- Covers shin and instep of a knee-high compression stocking, between two side panels that don't stretch, and carries the zip.
- Datum: the floor near the back of the heel, x toward the toes, z up. The front of the leg runs through (x, z) = (101, 410) at the cuff, (97, 336), (85, 166), (103, 96), (136, 76) and (202, 37), where the toe cap starts.
- Gap between the panels: about 55 mm at z = 336, 32 mm at the ankle and 25 mm on the instep. They lie on top, stitched 7 mm inside their edges.
- The zip lies behind the strip, from the cuff to about (136, 76). Its tape is 26 mm wide, its coil 6 mm and its slider 11 mm. The slider must run freely in front.
- Hoop load: 0.4 N per mm of height, across the zip.
- 20 a year, hand washed.

A zip needs a free lane, and the panels need something to be stitched to. Both come from one piece of 0.5 mm short-stretch knit, cut flat and eased over shin and instep.

The lane is 13 mm wide, which leaves the 11 mm slider 1 mm on each side. It is open at the cuff and ends with the zip on the instep. Beyond that the strip is whole and holds both halves together. The 26 mm tape reaches 6.5 mm behind the knit on each side of the lane, which is room for its seam.

The outer edges reach 14 mm under the panels: 7 mm to the stitches and 7 mm of cloth past the needle. Without that margin the hoop load could pull the thread out of the cut edge. At the front the strip runs on a little under the toe cap for the seam there.

CAD program (build123d, mm):

```python
"""Front strip."""

import functools
import math
from build123d import *

LAST = [
    (101, 410, -40, 396, -56, 56, -12, 0, 0, 2.1, 2.1),
    (100, 396, -40, 373, -57, 57, -12, 0, 0, 2.1, 2.1),
    (97, 336, -40, 326, -57, 58, -6, 0, 0, 2.2, 2.1),
    (94, 280, -35, 278, -54, 55, -2, 0, 0, 2.2, 2.1),
    (89, 222, -22, 220, -45, 46, -4, 0, 0, 2.2, 2.1),
    (85, 166, -8, 156, -36, 37, -6, 0, 0, 2.1, 2.0),
    (87, 140, -6, 122, -34, 34, -4, 0, 5, 2.0, 2.0),
    (93, 121, -4, 88, -35, 33, -1, 0, 10, 2.0, 2.0),
    (97, 106, -5, 56, -36, 33, 0, 0, 10, 2.0, 2.0),
    (103, 96, -7, 26, -36, 34, 0, 0, 5, 2.0, 2.3),
    (110, 90, 5, 6, -36, 35, 0, 0, -5, 2.0, 2.8),
    (120, 84, 38, 2, -34, 36, 0, 0, -20, 2.0, 3.6),
    (136, 76, 92, 3, -33, 42, 0, 8, -30, 1.9, 3.4),
    (164, 57, 142, 3, -38, 52, 0, 10, -35, 1.8, 3.4),
    (202, 37, 188, 2, -45, 57, 4, 10, -20, 2.2, 3.4),
    (226, 28, 220, 1.6, -45, 32, -12, -4, -15, 2.3, 3.2),
    (247, 22, 245, 2.5, -43, -1, -24, -22, -5, 2.3, 2.8),
    (259, 16, 258, 5, -39, -18, -28, -28, 0, 2.2, 2.2),
    (263, 10.6, 263, 10.4, -33, -26, -29, -29, 0, 2.0, 2.0),
]
CUFF = 0
HEEL = 9.5
ZIP_END = 12
TOE_EDGE = 14
INNER, OUTER = 1, -1
ZIP_LINE = [25, 24, 25, 25, 23, 19, 10, 6, 4, 2, 0, -2, -4, -4, 0]
FRONT_EDGE = {INNER: [62, 61, 55, 54, 51, 43, 38, 33, 27, 22, 20, 18, 17, 17, 20],
              OUTER: [8, 7, 1, -3, -2, 8, 16, 19, 20, 20, 20, 20, 19, 14, 15]}
BACK_EDGE = {INNER: [160, 160, 160, 160, 160, 161, 164, 165, 164, 155, 138, 129, 126, 126, 125],
             OUTER: [156, 156, 155, 151, 141, 129, 126, 128, 131, 132, 130, 125, 121, 120, 120]}
STITCH_IN = 7
ALLOWANCE, TOE_LAP = 7, 0.2  # cloth beyond the needle and lap of the stocking's flatlock seams: along the leg in mm, at the toe cap in rows
HEEL_LAP = 0.3
SEAM_LAP = STITCH_IN + ALLOWANCE  # by so much the strips and the sole reach under the panels
KNIT = 0.5
ZIP_TAIL = 0.25
ZIP_LANE = 13  # the opening in the front strip, in which the upper plate of the slider runs


def blend(values, row):
    """The value between two rows, on a smooth curve through all of them."""
    k = max(0, min(int(row), len(values) - 2))
    t, b, c = row - k, values[k], values[k + 1]
    a = values[k - 1] if k else 2 * b - c
    d = values[k + 2] if k + 2 < len(values) else 2 * c - b
    return b + t * (c - a + t * (2 * a - 5 * b + 4 * c - d + t * (3 * (b - c) + d - a))) / 2


def ease(t):
    t = max(0, min(t, 1))
    return t * t * (3 - 2 * t)


def steps(a, b, count):
    return [a + (b - a) * k / count for k in range(count + 1)]


@functools.cache
def station(row):
    return [blend(column, row) for column in zip(*LAST)]


@functools.cache
def on_last(row, angle):
    xf, zf, xb, zb, inner, outer, yf, yb, widest, nf, nb = station(row)
    c, s = math.cos(math.radians(angle)), math.sin(math.radians(angle))
    n = (nf + nb + (nf - nb) * c) / 2
    r = (abs(c) ** n + abs(s) ** n) ** (-1 / n)
    c, s, middle = r * c, r * s, (inner + outer) / 2
    f = (1 + c + widest / 100 * (1 - c * c)) / 2
    y = middle - s * (outer - inner) / 2 + (1 - s * s) * (yb + (yf - yb) * f - middle)
    return Vector(xb + (xf - xb) * f, y, zb + (zf - zb) * f)


def downward(row, angle):
    return on_last(row + 0.1, angle) - on_last(row - 0.1, angle)


@functools.cache
def normal(row, angle):
    return (on_last(row, angle + 1) - on_last(row, angle - 1)).cross(downward(row, angle)).normalized()


@functools.cache
def outward(row, angle):
    """The step, within the row's section, that goes 1 mm off the last."""
    xf, zf, xb, zb = station(row)[:4]
    square, n = Vector(zf - zb, 0, xb - xf).normalized(), normal(row, angle)
    flat = n - square * n.dot(square)
    return flat / flat.dot(flat)


def above(row, angle, height):
    return on_last(row, angle) + outward(row, angle) * height


def aside(row, angle, mm):
    """The angle that lies so many millimetres further round."""
    for step in [mm / 4] * 4:
        angle += 2 * step / (on_last(row, angle + 1) - on_last(row, angle - 1)).length
    return angle


def panel_edges(side, inset=0):
    """A panel's front and back edge at a row, moved inward by inset."""
    return lambda row: (aside(row, side * blend(FRONT_EDGE[side], row), side * inset), aside(row, side * blend(BACK_EDGE[side], row), -side * inset))


def seams(row, side):
    """The cut edges of the front and the back strip under one panel."""
    return panel_edges(side, SEAM_LAP)(row)


def zip_edges(left, right):
    return lambda row: (aside(row, blend(ZIP_LINE, row), left), aside(row, blend(ZIP_LINE, row), right))


def patch(rows, edges, base, lift, count, fit=0.04):
    """A face over those rows and between the two angles edges(row). It lies lift above base, which is a height or a function of the place."""
    height = base if callable(base) else lambda row, angle: base
    return Face.make_surface_from_array_of_points([[above(row, a, height(row, a) + lift) for a in steps(*edges(row), count)] for row in rows], tol=fit, min_deg=3)


def layer(rows, edges, base, under, over, count, fit=0.04):
    """The cloth between two such faces, which keep within fit of their points."""
    inside, outside = (patch(rows, edges, base, lift, count, fit) for lift in (under, over))
    rim = [Face.make_surface_from_curves(a, b) for a, b in zip(inside.edges(), outside.edges())]
    return Solid(Shell([inside, outside, *rim])).fix()


def rows_of(first, last, each=6):
    return steps(first, last, round(each * (last - first)))


def under_laps(row, angle):
    """The height of what passes under the sole's heel end, behind, or under the toe cap, in front."""
    def dip(edge, lap):
        return ease(1 + (row - edge) / lap) * ease(2 - (row - edge) / lap)

    behind = ease(abs(angle) / 30 - 2)
    return -KNIT * (dip(HEEL, HEEL_LAP) * behind + dip(TOE_EDGE, TOE_LAP) * (1 - behind))


with BuildPart() as part:
    add(layer(rows_of(CUFF, TOE_EDGE + TOE_LAP, 8), lambda row: (seams(row, OUTER)[0], seams(row, INNER)[0]), under_laps, 0, KNIT, 16))
    add(layer(rows_of(CUFF - ZIP_TAIL, ZIP_END), zip_edges(-ZIP_LANE / 2, ZIP_LANE / 2), 0, -1, KNIT + 1, 4), mode=Mode.SUBTRACT)

result = part.part
```
